This plate is the lower floor of a small folding quadcopter and fixes where its four arms turn and stop. From its centre, the hinge pins (3.04 mm ends, pressed in) stand 54.5 mm out at 42°, 132°, 222° and 312°. Each arm has a 2 mm steel stop pin, 9 mm from its hinge, that reaches through the plate. Measured from that corner's diagonal (45°, 135° and so on), it goes from 215° with the arm open to 105° folded, and the plate must stop it at both ends. A blow puts 128 N on it. M2 screws pass at four columns 40 mm out, 12° behind each diagonal, at four posts at (±21.5, ±49.7), and at a circuit board's 25.5 mm square. The body leaves a circle of 58.6 mm radius. Every gram counts; 100 are needed a year.

The stop pin gives the plate its hardest load. On a plate 0.8 mm thick, 128 N on a 2 mm pin is 128 / (2 × 0.8) = 80 MPa, which 7075-T6 bears easily, so I can stay that thin.

Each stop is the end of a curved slot, 2.3 mm wide for free running. I shorten its centreline by almost 1° at either end, because the pin has 0.15 mm of room beyond its centre; the arm then stops at exactly 0° and 110°. Slots and 3 mm hinge holes must agree with each other, so the plate is milled and reamed rather than only cut out.

The outline is a 93 mm square with its corners trimmed to a 57.8 mm radius, which leaves 1.8 mm of metal outside each hinge hole. Four rounded ears reach out to the posts. A 21 mm window in the centre and four round it take out metal between the screw holes.

The part in CadQuery (millimetres):

```python
"""Lower deck."""

import math
import cadquery as cq


def polar(radius, angle):
    return radius * math.cos(math.radians(angle)), radius * math.sin(math.radians(angle))


def square(centre, pitch):
    return [(centre[0] + i * pitch / 2, centre[1] + j * pitch / 2) for i in (-1, 1) for j in (-1, 1)]


M2_CLEAR = 2.2
DECK_T, DECK_HALF, DECK_R, DECK_EAR, EAR_FILLET = 0.8, 46.5, 57.8, 3.2, 1.5
WINDOW_CORNER, CENTRE_WINDOW = 1.5, 21
WINDOW_RIM = [(-30.5, -27), (-28, -32), (-28, -44), (24, -44), (24, -38), (18, -36), (18, -31)]  # from column to column, round the stop slots
LOWER_WINDOW = [*WINDOW_RIM, (11, -15), (-13, -15), (-30, -22.5)]  # four round the centre
POST_X = 21.5
POST_Y = 49.7
POSTS = [(i * POST_X, j * POST_Y) for j in (-1, 1) for i in (-1, 1)]
COLUMN_R = 40
COLUMN_LAG = 12
CORNERS = {"front right": -45, "rear right": 45, "rear left": 135, "front left": 225}
HINGE_R, HINGE_LAG, FOLD = 54.5, 3, 110
PEG_R = 9
PEG_WAY = 215
PEG_D = 2
PEG_PLAY = 0.3
SPIGOT_D = 3
STACK_PITCH = 25.5  # the standard 25.5 mm board pattern
ESC_HOLES = square((0, 0), STACK_PITCH)
HINGES = [polar(HINGE_R, a - HINGE_LAG) for a in CORNERS.values()]
COLUMNS = [polar(COLUMN_R, a - COLUMN_LAG) for a in CORNERS.values()]


def deck_blank():
    """The lower deck has ears for the posts."""
    ears = [(x, y - math.copysign(DECK_EAR, y)) for x, y in POSTS]
    return (
        cq.Workplane("XY")
        .rect(2 * DECK_HALF, 2 * DECK_HALF)
        .extrude(DECK_T)
        .intersect(cq.Workplane("XY").circle(DECK_R).extrude(DECK_T))
        .union(cq.Workplane("XY").pushPoints(ears).slot2D(4 * DECK_EAR, 2 * DECK_EAR, 90).extrude(DECK_T))
        .edges("|Z")
        .filter(lambda e: abs(abs(e.Center().y) - DECK_HALF) < 0.01 and abs(e.Center().x) < POST_X + 2 * DECK_EAR)
        .fillet(EAR_FILLET)
    )


def stop_slot():
    """The curved slot about a hinge in which the arm's stop pin runs; its ends are the two stops."""
    spare = math.degrees(PEG_PLAY / 2 / PEG_R)
    return arc_slot(PEG_R, PEG_WAY - FOLD + spare, FOLD - 2 * spare, PEG_D + PEG_PLAY)


def deck_window(corners):
    return cq.Workplane("XY").polyline(corners).close().extrude(DECK_T).edges("|Z").fillet(WINDOW_CORNER)


def arc_slot(radius, start, sweep, width):
    inner, outer = radius - width / 2, radius + width / 2
    middle, end = start + sweep / 2, start + sweep
    return (
        cq.Workplane("XY")
        .moveTo(*polar(inner, start))
        .threePointArc(polar(inner, middle), polar(inner, end))
        .tangentArcPoint(polar(outer, end), relative=False)
        .threePointArc(polar(outer, middle), polar(outer, start))
        .tangentArcPoint(polar(inner, start), relative=False)
        .close()
        .extrude(DECK_T)
    )


stop, window = stop_slot(), deck_window(LOWER_WINDOW)
centre_window = (
    cq.Workplane("XY")
    .rect(CENTRE_WINDOW, CENTRE_WINDOW)
    .extrude(DECK_T)
    .edges("|Z")
    .fillet(2 * WINDOW_CORNER)
)

deck = deck_blank().cut(centre_window)
for angle in (0, 90, 180, 270):
    deck = deck.cut(window.rotate((0, 0, 0), (0, 0, 1), angle))
for (x, y), angle in zip(HINGES, CORNERS.values()):
    deck = deck.cut(stop.rotate((0, 0, 0), (0, 0, 1), angle).translate((x, y, 0)))

spigot_holes = cq.Workplane("XY").pushPoints(HINGES).circle(SPIGOT_D / 2).extrude(DECK_T)
screw_holes = cq.Workplane("XY").pushPoints([*COLUMNS, *POSTS, *ESC_HOLES]).circle(M2_CLEAR / 2).extrude(DECK_T)

result = deck.cut(spigot_holes).cut(screw_holes)
```
